The deck carries a gantry, a conveyor and customers' fixtures, and covers the electrics. Positions are (x to the back, y to the left) from the cell's middle, in mm.

Below: three bearers 30 wide along x, at y = 0 and ±524, with M6 nuts at x = ±410, and a cross rail at the same height from x = 470 back. The rail has a slot 8.2 wide in its top, with its middle at x = 485; the rear panel, with a rubber strip round its edge, is pushed down into it after the deck is in. An M4 earth screw comes from below at (-240, 420).

Above: four posts at (±320, ±524), each with two M8 threads at 15 either side in y, carrying up to 400 N of the gantry's weight; four conveyor feet at (±310, -225) and (±310, -441), bolted with M6 from below; two door locks at (-451, ±70), each with M4 screws 54 apart in y and a 5 mm lead between them.

Cable grommets need holes of 55 at (435, 572) and 14 at (425, -180).

Room: x from -464 (swinging doors) to 480 (the rear panel's slot and strip), y to ±620. Posts fill the rear corners from x = 470 and y = ±590.

Fixtures: 20 kg anywhere, sag between the bearers under 1 mm. Customers drill it. 30 a year.

The sag sets the thickness. Between bearers 524 apart, 200 N at the free front edge on a 150 mm strip bends 10 mm of aluminium by 0.7 mm; 5 mm would give over 5. I take 6061-T6 tooling plate, which is flat as bought and which customers can drill and tap. The laser cuts the outline, the rear corner notches and the large ports; the screw holes are drilled and countersunk, and the plate is anodised with its earth point masked.

The posts stand over the bearers, so their load goes straight through. Their M8 screws come from below at the bearers' edges, and are countersunk there so that the plate still lies flat. The six M6 screws into the bearers are countersunk from above and leave the top clear.

The lock screws are tapped right through. The earth thread is blind, 5.7 deep from below, so the top stays closed. The front edge is at x = -462, clear of the doors' sweep. The back edge is at x = 480, 0.9 mm short of the rear panel's slot: at 483 it would cover 2.1 mm of the slot, and the panel's rubber strip would jam on it. The deck still rests on 10 mm of the cross rail.

CAD program (FreeCAD, mm):

```python
"""Deck."""

import FreeCAD as App
import Part
from FreeCAD import Vector

CELL = 30
DEPTH = 1000
WIDTH = 1300
DECK_T = 10
WALL_X = (DEPTH - CELL) / 2
INNER_X, INNER_Y, OPENING_Y = DEPTH / 2 - CELL, WIDTH / 2 - CELL, WIDTH / 2 - 2 * CELL
SWITCH_Y = 70
SWITCH_SIZE = (22, 70, 20)
SWITCH_HOLES = 27
STRIKE_T = 4
SWITCH_PORT = 6  # under each upper switch
SWITCH_X = -INNER_X + STRIKE_T + SWITCH_SIZE[0] / 2 + 4
SHELF_FRONT = -INNER_X + 8  # deck and floor stand back from the swinging stiles
STAND_Y = 524
STAND_X = 320
BEARERS_Y = (0, -STAND_Y, STAND_Y)
SHELF_SCREWS_X = (-410, 410)
CABLE_PORT, CONVEYOR_PORT = (435, 572, 55), (425, -180, 14)  # x, y, diameter of the deck's cable holes
CONVEYOR_Y = -333
CONVEYOR_FEET_X = 310
CONVEYOR_IN = 93
DECK_EARTH = (-240, 420)
UP = Vector(0, 0, 1)
DOWN = Vector(0, 0, -1)
SIDES = (-1, 1)
COARSE = {3: 0.5, 4: 0.7, 5: 0.8, 6: 1, 8: 1.25, 12: 1.75}
CLEARANCE = {3: 3.4, 4: 4.5, 5: 5.5, 6: 6.6, 8: 9}


def four(a, b):
    return [(i * a, j * b) for i in SIDES for j in SIDES]


def holes(points, way, d, depth, top=0):
    """Cutters for holes from points on the part's face along way, between the depths top and depth."""
    return [Part.makeCylinder(d / 2, depth - top, Vector(*p) + way * top, way) for p in points]


def tapped(points, way, m, thread, through=False):
    cutters = holes(points, way, m, thread)
    if not through:
        step = COARSE[m]
        d = round(m - step + 0.001, 1)
        depth = thread + 3 * step
        cutters += holes(points, way, d, depth, thread)
        cutters += [Part.makeCone(d / 2, 0, 0.3 * d, Vector(*p) + way * depth, way) for p in points]
    return cutters


def countersunk(points, way, m, depth):
    d, sink = CLEARANCE[m], round(2.24 * m, 2)
    top = (sink - d) / 2
    cones = [Part.makeCone(sink / 2, d / 2, top, Vector(*p), way) for p in points]
    return cones + holes(points, way, d, depth, top)


def block(x, y, z):
    """A box between two values on each axis."""
    low = Vector(min(x), min(y), min(z))
    return Part.makeBox(abs(x[1] - x[0]), abs(y[1] - y[0]), abs(z[1] - z[0]), low)


def cores(cells):
    return [(k - (cells - 1) / 2) * CELL for k in range(cells)]


SHELF_SCREWS = [(x, y) for x in SHELF_SCREWS_X for y in BEARERS_Y]
SWITCH_SCREWS = [(SWITCH_X, s * SWITCH_Y + k * SWITCH_HOLES) for s in SIDES for k in SIDES]
STAND_SCREWS = [(x, y + c) for x, y in four(STAND_X, STAND_Y) for c in cores(2)]
CONVEYOR_FEET = [(x, CONVEYOR_Y + y) for x, y in four(CONVEYOR_FEET_X, CONVEYOR_IN + CELL / 2)]

back = WALL_X - 5  # clear of the slot that takes the rear panel and its rubber strip
deck = block((SHELF_FRONT, back), (1 - INNER_Y, INNER_Y - 1), (0, DECK_T))
for s in SIDES:  # the rear posts
    deck = deck.cut(block((INNER_X - 1, back), (s * (OPENING_Y - 1), s * INNER_Y), (0, DECK_T)))

cutters = []
for x, y, d in (CABLE_PORT, CONVEYOR_PORT):
    cutters += holes([(x, y, 0)], UP, d, DECK_T)
cutters += countersunk([(*p, DECK_T) for p in SHELF_SCREWS], DOWN, 6, DECK_T)
cutters += countersunk([(*p, 0) for p in STAND_SCREWS], UP, 8, DECK_T)
cutters += holes([(*p, 0) for p in CONVEYOR_FEET], UP, CLEARANCE[6], DECK_T)
cutters += tapped([(*p, DECK_T) for p in SWITCH_SCREWS], DOWN, 4, DECK_T, True)
cutters += holes([(SWITCH_X, s * SWITCH_Y, DECK_T) for s in SIDES], DOWN, SWITCH_PORT, DECK_T)
cutters += tapped([(*DECK_EARTH, 0)], UP, 4, 5.7)

result = deck.cut(cutters).removeSplitter()
Part.show(result)
```
